The bed of a long welding lathe has two parallel foot plates, joined by square cross ties. It needs diagonals to stop one side creeping along past the other.

Taking the floor as zero, the foot plates' inner edges are 1,000 apart and stand from 30 to 50 high. The ties are 100 wide at 1,600 pitch. Slag trays lie on the ties, 50 above the floor, so the full 50 may be used and no more.

When the tailstock's drive runs against its end stop, it pushes one side along past the other with up to 26 kN; assume that a single diagonal takes it. Hot slag lies on the trays above. There are nine bays to a machine, so 18 pieces a year, all welded in on site.

One diagonal to a bay is enough if it carries both pull and push, so I use box tube, not flat bar. Tube 80 × 50 × 4 in S235, laid flat, just fills the 50 mm under the trays.

It runs at 50° to the square ties. Its centre line is then 1,000 / cos 50° = 1,556 long. In the 1,500 mm clear bay its ends stay about 90 mm from the ties, which leaves room for the torch.

The 26 kN becomes 26 / sin 50° = 34 kN along the tube, or about 36 MPa on some 930 mm². The plates' edges meet only the top 20 mm of its ends, so this force enters 15 mm above the tube's middle. That bends it with 34 × 15 = 510 N m, which on a section modulus of some 14,600 mm³ adds 35 MPa: about 71 MPa at its ends, against a yield of 235 MPa. With a slenderness of 1,556 / 20 = 78 it would buckle only well above 100 kN if pushed along its middle. Pushed 15 mm off it, the tube starts to yield at about 90 kN, still more than twice the load.

Both ends are sawn to the same 50° and parallel, so they butt flat on the plates' edges. The piece can be turned over to lean the other way, and one part serves every bay.

The part in CadQuery (millimetres):

```python
"""Bed brace. Its length runs along z and its 50 mm height along y; the origin is the tube's middle, 25 above the floor."""

import math
import cadquery as cq

GAUGE = 1500
SOLE = (500, 20)
BED_INSIDE = (GAUGE - SOLE[0]) / 2
BRACE, BRACE_ANGLE = (80, 50, 4), 50


def tube(size, length):
    """Box tube with corners of two walls' radius, length each way from the origin."""
    wide, high, wall = size
    outer = cq.Workplane("XY").rect(wide, high).extrude(length, both=True).edges("|Z").fillet(2 * wall)
    bore = (
        cq.Workplane("XY")
        .rect(wide - 2 * wall, high - 2 * wall)
        .extrude(length, both=True)
        .edges("|Z")
        .fillet(wall)
    )
    return outer.cut(bore)


BRACE_L = 2 * BED_INSIDE / math.cos(math.radians(BRACE_ANGLE))

# side view with the two parallel mitres, wider than the tube
reach = BRACE[0]
rise = reach * math.tan(math.radians(BRACE_ANGLE))
mitres = (
    cq.Workplane("XZ")
    .polyline(
        [
            (-reach, -BRACE_L / 2 + rise),
            (reach, -BRACE_L / 2 - rise),
            (reach, BRACE_L / 2 - rise),
            (-reach, BRACE_L / 2 + rise),
        ]
    )
    .close()
    .extrude(BRACE[1], both=True)
)

brace = tube(BRACE, BRACE_L).intersect(mitres)

result = brace
```
